A slotted optical switch tells the machine that its cassette platform has reached the robot. Please design its bracket, 150 a year. The end position can be shifted by 1.5° each way, and the switch must follow on the finished stage, with a key from the motor's side.

The bracket is fixed to a round aluminium plate, Ø129 x 9, centred on the swivel axis. Two M3 threads enter the plate's rim, 4 mm from its platform-side face. Seen from the motor, they lie 10.5° and 17.5° clockwise of the switch.

The switch's back must stand 4 mm from that face, toward the platform, with its slot at 63.5 mm radius. Its two M3 ears lie on a radial line, at 53 and 74 mm. On its back is a socket, 6 mm radially by 7 mm and 3.5 mm high, centred at 67.5 mm; the plug comes from the motor's side.

A turning drum comes within 80 mm of the axis at the switch, and within 74 mm at 22° clockwise of it. An end stop, Ø14, hangs from the plate's platform-side face at 52.5 mm radius, 15.3° clockwise of the switch. Only cable and handling forces act.

The switch has to move on a circle about the swivel axis, and the plate's rim already is that circle. So the bracket has a curved wall that slides round the rim, and a floor that bears on the plate's face and sets the switch's height.

I mill it from a block of 6061, which gives curve and floor in one piece. The wall is 3 mm thick and covers the rim's full 9 mm. One long hole, 12 mm between its end centres, takes both rim screws. They stand about 8 mm apart, so the bracket moves by at least 1.6° each way.

The floor is 4 mm thick, as the switch's position asks, and its threads take the ear screws. Its arm reaches 77.5 mm from the axis, inside the drum, and tapers toward both ears.

A window of 6.8 x 7.8 mm lets the socket through with 0.4 mm round it. It lies almost wholly outside the plate's rim, so the plug can be fitted past the plate.

CAD program (CadQuery, mm):

```python
"""Transfer sensor bracket."""

import math
import cadquery as cq

CORNER_R = 3
EAR_PITCH = 21
SHROUD_X = 4
MOTOR_PLATE_D = 129
MOTOR_PLATE_T = 9
RIM_SCREW_Z = 4
FLAG_R = 63.5
CARRIER_T, CARRIER_ARM, CARRIER_WINDOW = 4, [(-14, 3.5), (-1.5, 7), (9, 7), (14, 3.5)], (6.8, 7.8, 1.5)  # from the sensor's slot
CARRIER_WALL, CARRIER_LEDGE, CARRIER_ANGLE, CARRIER_ARC = 3, (-3.5, 3.5), 14, 15  # the wall's middle lies so many degrees beyond the sensor
CARRIER_SLOT_L = 12
SMALL_M = 3  # rim screws and ear screws
CLEAR = {3: 3.4, 4: 4.5, 5: 5.5}
SIDES = (-1, 1)


def polar(radius, angle):
    return radius * math.cos(math.radians(angle)), radius * math.sin(math.radians(angle))


SENSOR_SEAT = cq.Plane(
    origin=(*polar(FLAG_R, CARRIER_ANGLE), 0),
    xDir=(*polar(1, CARRIER_ANGLE), 0),
    normal=(0, 0, 1),
)


def rim_band(inner, outer, start, height):
    """In a sensor bracket: a strip so far outside the motor plate's rim, from that angle to the wall's far end."""
    r_in, r_out = MOTOR_PLATE_D / 2 + inner, MOTOR_PLATE_D / 2 + outer
    end = -CARRIER_ARC / 2
    middle = (start + end) / 2
    return (
        cq.Workplane("XY")
        .moveTo(*polar(r_in, start))
        .threePointArc(polar(r_in, middle), polar(r_in, end))
        .tangentArcPoint(polar(r_out, end), relative=False)
        .threePointArc(polar(r_out, middle), polar(r_out, start))
        .tangentArcPoint(polar(r_in, start), relative=False)
        .close()
        .extrude(height)
    )


def make_transfer_sensor_bracket():
    """Its origin lies on the swivel axis, level with the switch's back, 4 mm from the plate's face; +z points to the motor. It slides round the motor plate's rim, where a key reaches its screws on the finished stage."""
    arm = (
        cq.Workplane(SENSOR_SEAT)
        .polyline([(x, -y) for x, y in CARRIER_ARM] + CARRIER_ARM[::-1])
        .close()
        .extrude(CARRIER_T)
        .edges("|Z")
        .fillet(CORNER_R)
    )

    # the two inner corners between arm and ledge
    corner = cq.Vector(*polar(MOTOR_PLATE_D / 2, CARRIER_ARC / 2), CARRIER_T / 2)
    plate = (
        arm.union(rim_band(*CARRIER_LEDGE, CARRIER_ANGLE, CARRIER_T))
        .edges("|Z")
        .sort(lambda e: (e.Center() - corner).Length)[:2]
        .fillet(CORNER_R)
    )

    width, length, radius = CARRIER_WINDOW
    window = (
        cq.Workplane(SENSOR_SEAT)
        .center(SHROUD_X, 0)
        .rect(width, length)
        .extrude(CARRIER_T)
        .edges("|Z")
        .fillet(radius)
    )
    wall = rim_band(0, CARRIER_WALL, CARRIER_ARC / 2, CARRIER_T + MOTOR_PLATE_T)

    # the long hole sets the switching angle
    long_hole = (
        cq.Workplane("YZ")
        .center(0, CARRIER_T + RIM_SCREW_Z)
        .slot2D(CARRIER_SLOT_L + CLEAR[SMALL_M], CLEAR[SMALL_M])
        .extrude(MOTOR_PLATE_D)
    )
    screw_holes = (
        cq.Workplane(SENSOR_SEAT)
        .pushPoints([(side * EAR_PITCH / 2, 0) for side in SIDES])
        .circle(SMALL_M / 2)
        .extrude(CARRIER_T)
    )
    return plate.cut(window).union(wall).cut(long_hole).cut(screw_holes)


result = make_transfer_sensor_bracket()
```
